- Holds the stem of an overheat cut-out against an immersion heater in a steriliser's sump. If the water runs out, the cut-out must feel the heater itself, and it opens at 150 °C.
- Datum: axis of the heater tube where the two cross.
- Heater tube: 8.5 mm diameter, level.
- Cut-out stem: 6 mm diameter, upright, beside the tube and touching it, so its axis is 7.25 mm from the tube's. It ends 12 mm above the tube's axis.
- Assembly: the heater is already in place. The clip is lowered into the chamber and pushed on from the side away from the stem. The stem then comes up from below through the sump's floor.
- Surroundings: boiling water and steam, with the heater's surface normally at about 140 °C.
- Load: only its own grip, kept through repeated heating.
- Quantity: 600 a year.

Contact between stem and tube must last without any adjustment, so the clip is a spring. It is a U of 0.3 mm full-hard stainless 301, a grade that is springy when cold rolled and resists hot water. At 600 a year it is cut flat and bent.

The U lies round the heater tube. Its legs stand 14 mm apart inside, which makes the back long enough to flex. Such legs don't grip the tube, so the fitter holds the clip and draws its legs toward the stem by hand until the stem is through both.

Both legs have a 6.4 mm hole, and the stem passes through the pair. The holes are centred 6.9 mm from the tube's axis, 0.35 mm nearer than the stem. Their far edges therefore bear on the stem, while the back of the U is pulled against the tube. That draws the two together. The clip measures 14.2 mm from the back's inner face to the holes' far edges, and tube and stem take 14.5 mm. The back stretches by the missing 0.3 mm at about 25 N and 500 MPa, well below the yield of full-hard 301 (about 965 MPa).

A U of 0.5 mm sheet that grips the tube, with legs 8.2 mm apart inside, is too stiff for this. Stretching its back by only 0.15 mm needs at least 260 N and bends it to about 1130 MPa, past yield. The stem would catch on the upper leg, and the cut-out might then not feel a dry heater.

The clip is 12 mm wide, which leaves 2.8 mm of metal at each side of a hole. The legs run 3.9 mm past the holes. The stem's end stands 4.7 mm above the upper leg, so it can't slip out.

The model, in build123d:

```python
"""Heater clip. About the heater's tube; the cut-out's stem goes through both legs and is drawn against the tube."""

from build123d import *

HEATER_D = 8.5
CUT_OUT_D = 6


def strip(points, t, r=None):
    """The section of bent sheet, from the corners of its middle line."""
    with BuildSketch() as section:
        with BuildLine():
            FilletPolyline(points, radius=(r or t) + t / 2)
        trace(line_width=t)
    return section.sketch


t = 0.3
back, leg = HEATER_D / 2 - 0.15 + t / 2, 7 + t / 2  # from the tube's axis to the sheet's middle
with BuildPart() as clip:
    with BuildSketch(Plane.XZ):
        add(strip([(14, leg), (-back, leg), (-back, -leg), (14, -leg)], t, 2))
    extrude(amount=6, both=True)
    with Locations(((HEATER_D + CUT_OUT_D) / 2 - 0.35, 0)):  # the back stretches to let the stem in
        Hole(CUT_OUT_D / 2 + 0.2)

result = clip.part
```
